- Joins an insulating pull rod to the moving contact stem of a 12 kV interrupter. Datum: the rod's top face; heights in mm.
- Rod: cast epoxy round this part's lower end. It is 36 across for the top 23, then narrows to 30.
- Copper link: from 17 to 23, with a hole of 13. It carries the current past this part.
- Stem: stands on the link, with an M12 thread in steel from 24 to 50.
- Below the link, an M12 nut 10.8 high and a conical spring washer, 3 thick when pressed flat, clamp it to the stem, at 30 N m.
- The contact gap is set by turning the whole rod, which screws this part in or out.
- The rod pushes up with 2,000 N, and pulls down to open, 10,000 times.
- The part is live; the rod's lower end is earthed.
- 3,600 a year.

One end must hold in resin and the other in steel, so I turn a stud from C45 with two different ends.

The upper end is M12 and stands 43 out of the rod. It reaches 19 into the stem's thread, 1.6 times its diameter. The thread begins 3 above the resin. Of the 17 below the link, that leaves 14 for nut and washer. With a nut 10.8 high they take 13.8 pressed flat, but until it is tightened the washer stands up to 3.95 high, and they need 14.75. That nut would run up to 0.75 off the thread, and the rod couldn't be screwed further in to set the gap. So I ask the designer of the link's fastening for a thin nut, M12 ISO 4035, 6 high. That leaves 4.05 to spare, or two turns of the rod, and in class 04 it bears 32 kN. At 30 N m the nut pulls with about 30 / (0.2 × 0.012) = 12.5 kN, or 148 N/mm² in the thread.

The cast-in end is 16 across and 20 long. The 2,000 N press on the resin below it with about 10 N/mm². A round groove 1 deep keeps it from being pulled out, and a knurl keeps it from slipping when the rod is turned to set the gap.

Its lower edge is rounded by 2.7, since a sharp one would concentrate both stress and electric field in the epoxy.

The model, in CadQuery:

```python
"""Rod stud. Screwed into the moving stem to a gauge on the bench; two crowfeet, one on each side of the pull rod, hold the stem and tighten the nut on the flexible link.
The interrupter's upper end is bolted fast afterwards, so until then it turns with its stem, and the bellows that seals the stem bears no torque."""

import cadquery as cq

INSERT_LENGTH = 20
ANCHOR_D = 16
COVE_D = 6
COVE_DEPTH = 1
FLEX_T = 6
STUD_FREE = 17  # room for the spring washer and a thin nut, ISO 4035
STUD_TIP = STUD_FREE + FLEX_T + 20


def anchor(d):
    """The end that is cast in; a cove and a knurl key it in the resin. The knurl isn't drawn."""
    cove = (
        cq.Workplane("XZ")
        .moveTo((d + COVE_D) / 2 - COVE_DEPTH, -INSERT_LENGTH / 2)
        .circle(COVE_D / 2)
        .revolve(360, (0, 0, 0), (0, 1, 0))
    )
    return (
        cq.Workplane("XY")
        .circle(d / 2)
        .extrude(-INSERT_LENGTH)
        .faces("<Z")
        .edges()
        .fillet(d / 6)
        .cut(cove)
    )


stud = cq.Workplane("XY").circle(12 / 2).extrude(STUD_TIP).faces(">Z").edges().chamfer(1)

result = anchor(ANCHOR_D).union(stud)
```
